Four supports carry a 120 kg circuit breaker on its truck, 6,000 a year, each between the truck's sheet floor, whose top is 7 mm above the rails, and a steel foot of the frame at 47, which is 20 high and tapped M10 right through. The bolt can be reached only from below, through an 18 hole in the floor on the same axis, and an earth link leaves 13 free round that axis. Besides 294 N of weight, each takes a quarter of the thrust of a blocked racking crank, 4.6 / 4 = 1.15 kN sideways at its top.

The part has to span 40, carry a side load and let a bolt in from below. A round post does all three. It is turned from bright bar in mild steel S235, which can be welded to the truck's floor.

An 18 bore runs up 28 from the bottom and takes the 16 head of an M10 bolt with its key. Above it 12 of solid steel remain, with an 11 hole. A bolt 30 long then has 18 of thread in the foot, which is 20 high, and doesn't come out at the top.

The outside is 25, which leaves a wall of 3.5 round the bore and 0.5 to the earth link. At the floor, 1.15 kN x 40 mm = 46 N m bends this tube. Its section modulus is about 1,120 mm³, so it sees 41 N/mm², well below the steel's 235.

CAD program (FreeCAD, mm):

```python
"""Truck post. z = 0 is the top of the truck's floor, 7 above the rails."""

import FreeCAD as App
import Part
from FreeCAD import Vector

CLEAR = {3: 3.4, 4: 4.5, 5: 5.5, 6: 6.6, 8: 9, 10: 11, 12: 13.5, 16: 17.5}  # screw holes, ISO 273
FRAME_BOTTOM = 47
TRAY_T = 3
TRAY_BOTTOM = 4
TRAY_FLOOR = TRAY_BOTTOM + TRAY_T
POST_D = 25
POST_BORE = 18
POST_FLOOR = 12


def turned(*profile):
    """Revolves a profile in (radius, z)."""
    points = [Vector(r, 0, z) for r, z in profile]
    face = Part.Face(Part.makePolygon(points + points[:1]))
    return face.revolve(Vector(0, 0, 0), Vector(0, 0, 1), 360)


high, radius, bore, hole = FRAME_BOTTOM - TRAY_FLOOR, POST_D / 2, POST_BORE / 2, CLEAR[10] / 2
post = turned((bore, 0), (radius, 0), (radius, high - 0.5), (radius - 0.5, high), (hole, high), (hole, high - POST_FLOOR), (bore, high - POST_FLOOR))

result = post
Part.show(result)
```
